Design the support that holds two paint hoses above a painting robot's wrist, so they reach the spray guns without rubbing on the arm.
- Datum: the robot's tool face and tool axis; x forward, z up, in mm.
- It stands on a flat at z 17, about 17 wide, from x 10.5 to 42. Behind the flat is a disc of 66 diameter round the tool axis, with its front at x 10. Two M5 screws come up through the flat at x 19 and 31 and reach 11 beyond it.
- Hoses: 23 outside diameter, running along x, with centres at z 161 and 215. Each has a clip with one M5 screw 18.5 above the hose centre, at x 1 for the lower and x −6 for the upper.
- Hose drag: up to 60 N sideways at the upper hose.
- An M5 earth point for a tool is needed near the foot.
- It moves with the wrist, so it must be light.
- 800 a year, in paint mist.

The clips sit behind the foot, the upper one further than the lower, so the stay is a plate that leans back: 34 mm over its height of 227 mm. A straight strip puts both clip holes close to its middle, and nothing has to be bent.

I cut it by laser from 10 mm 6061-T6. The thickness comes from the foot, whose M5 threads go into the plate's edge and keep 2.5 mm of metal on each side. They are 13 mm deep for 11 mm of screw.

The strip is 26 mm wide. Sideways drag bends it at the foot over a lever of 198 mm: 60 x 198 = 11,900 N mm. With a modulus of 26 x 10² / 6 = 433 mm³ that is 27 MPa, low for this alloy.

The earth thread goes into the front edge, 26 mm up, where it clears the foot screws. The upper corners are rounded to 4 mm for the hoses' sake.

The part in FreeCAD (millimetres):

```python
"""Hose stay, drawn flat: x counts from 100 mm behind the brief's tool face, y is the brief's z, and the thickness runs along z."""

from math import radians, tan

import FreeCAD as App
import Part
from FreeCAD import Vector

PITCH = {3: 0.5, 4: 0.7, 5: 0.8, 6: 1, 8: 1.25, 10: 1.5, 12: 1.75, 14: 2, 25: 1.5}
TAP_DRILL = {3: 2.5, 4: 3.3, 5: 4.2, 6: 5, 8: 6.8, 10: 8.5, 12: 10.2, 25: 23.5}
CLEAR = {3: 3.4, 4: 4.5, 5: 5.5, 6: 6.6, 8: 9, 10: 11, 14: 15.5}
DRILL_POINT = 140
SLEEVE_FLAT = 17
STAY_SCREWS = [(119, 0), (131, 0)]
STAY_T, STAY_CLIPS = 10, [(101, 161), (94, 215)]
STAY = [(113, SLEEVE_FLAT), (139, SLEEVE_FLAT), (105, 244), (79, 244)]
STAY_STUD_UP = 26
HOSE_D = 23
CLIP_REACH = 7


def point_of(d, angle=DRILL_POINT):
    return d / 2 / tan(radians(angle / 2))


def stepped_hole(at, way, d, depth, pilot, deep):
    """A hole from a point on a face, going in along way, with a pilot and its drill point."""
    bore = Part.makeCylinder(d / 2, depth, at, way)
    drill = Part.makeCylinder(pilot / 2, deep - depth, at + way * depth, way)
    tip = Part.makeCone(pilot / 2, 0, point_of(pilot), at + way * deep, way)
    return bore.multiFuse([drill, tip]).removeSplitter()


def tapped(at, way, size, depth):
    return stepped_hole(at, way, size, depth, TAP_DRILL[size], depth + 3 * PITCH[size])


def round_corners(shape, y, radius):
    """Round the edges through the thickness at this y."""
    edges = [
        e for e in shape.Edges
        if abs(e.BoundBox.ZLength - STAY_T) < 0.01 and abs(e.CenterOfMass.y - y) < 0.01
    ]
    return shape.makeFillet(radius, edges)


outline = Part.makePolygon([Vector(x, y, 0) for x, y in STAY + STAY[:1]])
stay = Part.Face(outline).extrude(Vector(0, 0, STAY_T))
stay = round_corners(stay, SLEEVE_FLAT, 1)
stay = round_corners(stay, STAY[2][1], 4)

# clip screws
for x, y in STAY_CLIPS:
    at = Vector(x, y + HOSE_D / 2 + CLIP_REACH, -0.5)
    stay = stay.cut(Part.makeCylinder(CLEAR[5] / 2, STAY_T + 1, at))

# foot screws
for u, v in STAY_SCREWS:
    stay = stay.cut(tapped(Vector(u, SLEEVE_FLAT, v + STAY_T / 2), Vector(0, 1, 0), 5, 13))

# earth point for a tool, square to the sloping edge
corner = Vector(*STAY[1], STAY_T / 2)
up = Vector(*STAY[2], STAY_T / 2) - corner
up.normalize()
stay = stay.cut(tapped(corner + up * STAY_STUD_UP, Vector(-up.y, up.x, 0), 5, 9.5))

result = stay
Part.show(result)
```
